A plasma cleaner's coil resonates with a fixed ceramic capacitor beside it. We need the conductor that links the coil's live end to that capacitor, 300 a year.

Measure from the centre of the coil lug's screw, on the lug's upper face:

- The lug is a level copper palm, 9 mm wide. An M4 screw enters it from above.
- The capacitor's end face is upright, 10 mm in diameter and 20 mm to the right. Its M4 thread is level, 14 mm up, and its screw enters from the left.
- An earthed wall stands 22 mm beyond that face.
- The frequency is 13.56 MHz and the voltage reaches 1.7 kV. The coil carries up to 5.5 A, of which this capacitor takes 15 of 37 pF: 5.5 x 15/37 = 2.2 A.
- Small errors of position must not strain the ceramic.
- Air-cooled, in a dry case.

One face is level and the other upright, so a strip with a single square bend connects them. It is laser-cut from 0.8 mm copper and folded, which needs no tooling of its own.

At 13.56 MHz the current keeps to the outer 0.02 mm of the copper, so surface counts and thickness hardly does. A strip 9 wide offers 2 x (9 + 0.8) = 19.6 mm of edge. Over 34 mm of length that is about 1.7 milliohm, and 2.2² x 0.0017 = 8 mW of heat.

The holes are 20 mm along and 14 mm up, as the neighbours set them. At 4.5 mm they leave an M4 screw 0.25 mm each way, so the strap can settle before it is tightened and doesn't pull on the capacitor.

At 1.7 kV a sharp burr could start a corona. The free corners are therefore clipped by 2 mm, and the piece is tumbled after folding.

The part in build123d (millimetres):

```python
"""Tank strap."""

from build123d import *

UP = (0, 0, 1)
LEFT = (-1, 0, 0)
RIGHT = (1, 0, 0)
FRONT = (0, -1, 0)
BACK = (0, 1, 0)
PLATE = 2
BEND_R = 1.5
CLEAR = {2.5: 2.9, 3: 3.4, 4: 4.5}  # ISO 273 clearance holes
CHAMBER_X = -79
LEAD_REACH = 84  # from the chamber's axis to the lugs' screws
LUG_X = CHAMBER_X + LEAD_REACH
SHIELD_X = 47
TANK_L = 22
STRAP_W, STRAP_T, STRAP_RISE, STRIP_CORNER = 9, 0.8, 14, 2
STRAP_RUN = SHIELD_X - TANK_L - LUG_X


def facing(way, at=(0, 0, 0), spin=0):
    """A place whose z points that way; its y is up if the way is level."""
    across = {BACK: LEFT, RIGHT: BACK, LEFT: FRONT}.get(way, RIGHT)
    return Plane(at, across, way).location * Rot(0, 0, spin)


def pierce(places, d):
    """Holes through the sheet that lies at each place."""
    with Locations(*places):
        Cylinder(d / 2, 2 * PLATE, mode=Mode.SUBTRACT)


def folded_strip(foot, rise, width, thickness):
    """A strip with one square bend and clipped corners; the bend's outside lies on the origin."""
    with BuildPart() as strip:
        with BuildSketch(Plane.XZ) as section:
            Rectangle(foot, thickness, align=(Align.MAX, Align.MIN))
            Rectangle(thickness, rise, align=(Align.MAX, Align.MIN))
            fillet(section.vertices().sort_by_distance((-thickness, thickness))[0], BEND_R)
            fillet(section.vertices().sort_by_distance((0, 0))[0], BEND_R + thickness)
        extrude(amount=width / 2, both=True)
        chamfer(strip.edges().filter_by(Axis.Z).group_by(Axis.X)[0] + strip.edges().filter_by(Axis.X).group_by(Axis.Z)[-1], STRIP_CORNER)
    return strip.part


strip = folded_strip(STRAP_RUN + STRAP_W / 2, STRAP_RISE + STRAP_W / 2, STRAP_W, STRAP_T)
with BuildPart() as strap:
    with Locations((STRAP_RUN, 0)):
        add(strip)
    pierce([facing(UP), facing(RIGHT, (STRAP_RUN, 0, STRAP_RISE))], CLEAR[4])

result = strap.part
```
